One seal must keep dust and splashes out of an outdoor plug on any round cable from 6 to 15 mm, prepared by the fitter with bare hands. It lies against a flat plastic bulkhead, the datum, which has a 17 mm hole. From behind, a plastic ring holds it in a round recess 28.6 mm across with a 16 mm cable passage. The recess floor stands 5 mm from the bulkhead when the gland is closed without a cable. Tightening can bring it to 4.5 mm, where the ring itself meets the bulkhead and takes the rest of a 610 N thrust. Temperatures run from -25 to +40 °C. The plug sells 300,000 a year, with one seal in each.

Weather and cold call for a rubber that stays soft, so this is chloroprene of 50 Shore A, compression moulded with the parting line off the sealing faces.

The rim is 28.4 mm across and 6 mm thick. It is squeezed by 17% at 5 mm and by 25% at the stop, enough to seal without crushing.

One bore cannot serve all cables: 5.8 mm would have to stretch 159% over 15 mm. The middle is therefore a thin web with two rings that tear out by hand, along grooves where only 0.8 mm of rubber is left. This gives bores of 5.8, 8 and 11 mm, and no cable stretches them by more than 38%. A 6 mm cable stretches the smallest bore by only 3%, so that case must be tested.

A 15 mm cable keeps the plastic ring from reaching its stop. Torn out to 11 mm, the seal still holds 3,010 mm³ of rubber, which hardly compresses, while at 4.5 mm there is room for only 2,100 mm³ between cable and recess wall. The rubber then carries the whole 610 N, about 1.4 MPa on the recess floor. That presses it onto the cable, but may also force it out between the plastic ring and the bulkhead, so this case must be tested too.

Both faces are alike, so the seal cannot go in the wrong way round.

The model, in FreeCAD:

```python
"""Cable seal. X runs along the cable; x = 0 is the middle of the seal's thickness, so the face on the bulkhead, the datum, is at x = 3 before squeezing."""

import FreeCAD as App
import Part
from FreeCAD import Vector

PASSAGE_R = 8
SEAL_R = 14.2
SEAL_T = 6
SEAL_BORES = (5.8, 8, 11)


def turned(points):
    """Revolves (x, radius) points about the X axis."""
    corners = [Vector(x, 0, r) for x, r in points]
    face = Part.Face(Part.makePolygon(corners + corners[:1]))
    return face.revolve(Vector(0, 0, 0), Vector(1, 0, 0), 360)


bore, *tears = (d / 2 for d in SEAL_BORES)
side = [(0.6, bore), *(p for r in tears for p in ((1.1, r - 0.5), (0.4, r), (1.1, r + 0.3))), (SEAL_T / 2, PASSAGE_R), (SEAL_T / 2, SEAL_R)]

result = turned([*side, *((-x, r) for x, r in reversed(side))])
Part.show(result)
```
